- Keeps one side of a motor coil off the iron and off the next coil. The winding is fed by 230 V PWM.
- Datum: motor axis and the tooth's centre line.
- Iron: tooth flank 1.35 from the centre line, shoe edge at 2.1, flat shoe top 10.9 from the axis, flat yoke face at 14.9, corner radii 0.4, stack 34 long. The next segment begins at 15 degrees from the centre line and carries a coil of its own.
- End insulators have recesses 1.4 deep that continue the slot's shape at both ends.
- Coil: 55 turns of 0.31 wire, laid from the open side before the segments are joined. They need 5.3 mm² of the slot.
- The rotor turns inside a 20.7 bore; nothing may reach into it.
- Winding temperature about 110 C, then varnish.
- 1.44 million a year.

Copper needs almost all of this slot, so the insulation has to be thin: polyester film, 0.25 thick. A moulded wall would be thicker and take turns away.

The film follows shoe, tooth and yoke, and then closes over the coil as a flap. The flap stands open during winding and is folded down afterwards, so one part insulates against both the iron and the next coil. Lip and flap end side by side in the slot's mouth at 10.2 from the motor's axis, measured along the tooth's centre line, and still outside the bore because they lie well off the centre line.

The creases have an outside radius of 0.4, the same as the slot's corners, so the film lies flat on the iron. It is 36.8 long and enters each insulator by 1.4, which covers the sharp ends of the stack. All creases are made hot over a former in one stroke and the film is trimmed in line, which suits more than a million a year.

CAD program (build123d, mm):

```python
"""Slot liner, drawn as fitted, with its flap folded over the coil. It is formed with the flap open, for winding."""

import math
from build123d import *

TEETH, LAYERS, LAMINATION_T = 12, 68, 0.5
STACK = LAYERS * LAMINATION_T
TOOTH_W = 2.7
SHOE_Y = 10.9
YOKE_Y = 14.9
SLOT_R = 0.4
LINER_T, FLAP_PLAY = 0.25, 0.02  # the film closes all round each coil side
LINER_EDGE_Y = 10.2  # lip and flap lie side by side in the slot's mouth: copper is 1.5 of film from the iron, and 3 from the next coil
CAP_T = 1.8
CAP_R = 0.4
LINER_LAP = CAP_T - CAP_R  # onto each insulator: 1.5 of creepage to the stack's ends
TOOTH_ANGLE = 360 / TEETH


def slope(angle):
    return math.tan(math.radians(angle))


def level(z):
    return Plane.XY.offset(z)


def within_segment(y, gap):
    """Half the segment's width at y, less a gap to its edge."""
    return y * slope(TOOTH_ANGLE / 2) - gap / math.cos(math.radians(TOOTH_ANGLE / 2))


def liner_path():
    """The film's middle line: lip, shoe, tooth, yoke, flap."""
    half = LINER_T / 2
    tooth, shoe, yoke = TOOTH_W / 2 + half, SHOE_Y + half, YOKE_Y - half
    flap, lip = FLAP_PLAY + half, 2 * FLAP_PLAY + 3 * half
    return [(within_segment(LINER_EDGE_Y, lip), LINER_EDGE_Y), (within_segment(shoe, lip), shoe), (tooth, shoe), (tooth, yoke),
            (within_segment(yoke, flap), yoke), (within_segment(LINER_EDGE_Y, flap), LINER_EDGE_Y)]


path = liner_path()
lap = LINER_LAP

with BuildPart() as film:
    with BuildSketch(level(-lap)):
        with BuildLine():
            FilletPolyline(*path, radius=SLOT_R - LINER_T / 2)
        trace(line_width=LINER_T)
    extrude(amount=STACK + 2 * lap, dir=(0, 0, 1))

result = film.part
```
